An 11 kW foot motor has to slide on its base to free and tension three belts. This part carries it. 40 a year.

Datum: x = 0 at the machine's middle, y = 0 under the motor's shaft in its running position, z = 0 on the base.

- Motor, 115 kg: M12 feet at x = 112 and -98, y = ±127.
- Travel: 30 forward (-y) and 14 back. Belt pull is about 2 kN forward.
- Base: M12 threads at x = -150 and 165, y = ±135. The front pair can't be reached once the machine is built.
- A fixed jack block, 140 long, has its front face at y = 175. Its two M10 screws, at x = ±55 and z = 9.5, must draw the motor back.
- A belt guard's inner sheet stands at x = 233.
- One of the M12 screws that hold the base down has its head, 18 mm wide and 12 mm high, at x = 200, y = 187.

Belt changes must work from the rear alone. The front bolts therefore clamp 18 mm sleeves in 18.5 mm slots. The plate slides under their washers with 0.15 mm play, and those bolts are never undone. With sleeves of 19.2 mm, only a plate of exactly 19.05 mm would have that play. Rolled plate can be several tenths thicker, and paint on both faces adds about 0.15 mm, so the front bolts might clamp the plate fast where nobody can reach them. The sleeves' designer is therefore asked for blanks 21 mm tall, and each is faced to 0.15 mm more than the painted plate measures at its slot. The rear slots are 14 mm wide, and their bolts do the clamping. All four slots allow 44 mm of travel.

At x = 190, the plate's right edge would pass the head of the base's screw with only 1 mm to spare, and the rear slots let it stray by as much. From y = 155 to the rear, that edge is therefore cut back to x = 185, which leaves 6 mm. At full take-up the step in the edge is still 9 mm short of the head.

The thickness also gives the motor's M12 studs a deep thread and leaves 4.5 mm of steel on each side of the M10 holes in the edge.

Those holes open into a notch 170 mm wide and 30 mm deep, which passes round the jack block. The notch's face stands 18 mm from the block, so 4 mm remain after the full 14 mm of take-up.

S235 plate is laser cut with its slots, then drilled, tapped and painted.

CAD program (FreeCAD, mm):

```python
"""Motor plate."""

import FreeCAD as App
import Part
from FreeCAD import Vector

BELT_SLACK, BELT_TAKE_UP = 30, 14  # the motor slides forward to free the belt, and back to tension it
MOTOR_PLATE_T, MOTOR_PLATE_Y = 19.05, (-175, 187)
MOTOR_X = 220
MOTOR_PLATE_SLOTS = [(x, y) for x in (-150, 165) for y in (-135, 135)]
SLIDE_SLEEVE = (12.5, 18, 21)  # on the two front bolts, which only guide the plate and are never undone; each blank is faced to 0.15 more than the painted plate
JACK_X = 55
JACK_NOTCH_Y = 157
CORNER_CUT = (185, 155)  # from here the rear right corner is cut away, clear of the base screw's head
MOTOR_A = 254  # foot holes' spacing across the shaft
MOTOR_B = 210  # foot holes' spacing along the shaft
MOTOR_C = 108  # shaft's shoulder to the first foot holes
MOTOR_FEET = [(MOTOR_X - MOTOR_C - x, y) for x in (0, MOTOR_B) for y in (-MOTOR_A / 2, MOTOR_A / 2)]
MOTOR_TRAVEL, MOTOR_OFFSET = BELT_SLACK + BELT_TAKE_UP, (BELT_SLACK - BELT_TAKE_UP) / 2
AFT = Vector(0, 1, 0)


def slot(x, y, width, travel, height):
    """A slot along y, centred on x, y, for a bolt that moves by travel."""
    r, h = width / 2, travel / 2
    a, b = Vector(x + r, y - h, 0), Vector(x + r, y + h, 0)
    c, d = Vector(x - r, y + h, 0), Vector(x - r, y - h, 0)
    wire = Part.Wire([
        Part.LineSegment(a, b).toShape(),
        Part.Arc(b, Vector(x, y + h + r, 0), c).toShape(),
        Part.LineSegment(c, d).toShape(),
        Part.Arc(d, Vector(x, y - h - r, 0), a).toShape(),
    ])
    return Part.Face(wire).extrude(Vector(0, 0, height))


plate = Part.makeBox(190 + 175, MOTOR_PLATE_Y[1] - MOTOR_PLATE_Y[0], MOTOR_PLATE_T, Vector(-175, MOTOR_PLATE_Y[0], 0))
for x, y in MOTOR_FEET:
    plate = plate.cut(Part.makeCylinder(12 / 2, MOTOR_PLATE_T, Vector(x, y, 0)))
for x, y in MOTOR_PLATE_SLOTS:
    width = 14 if y > 0 else SLIDE_SLEEVE[1] + 0.5
    plate = plate.cut(slot(x, y + MOTOR_OFFSET, width, MOTOR_TRAVEL, MOTOR_PLATE_T))

notch = Part.makeBox(2 * JACK_X + 60, 80, MOTOR_PLATE_T, Vector(-JACK_X - 30, JACK_NOTCH_Y, 0))
notch = notch.makeFillet(10, [e for e in notch.Edges if e.BoundBox.ZLength > MOTOR_PLATE_T / 2])
plate = plate.cut(notch)
plate = plate.cut(Part.makeBox(20, 80, MOTOR_PLATE_T, Vector(*CORNER_CUT, 0)))
for x in (-JACK_X, JACK_X):
    plate = plate.cut(Part.makeCylinder(10 / 2, 34, Vector(x, JACK_NOTCH_Y - 34, MOTOR_PLATE_T / 2), AFT))

result = plate
Part.show(result)
```
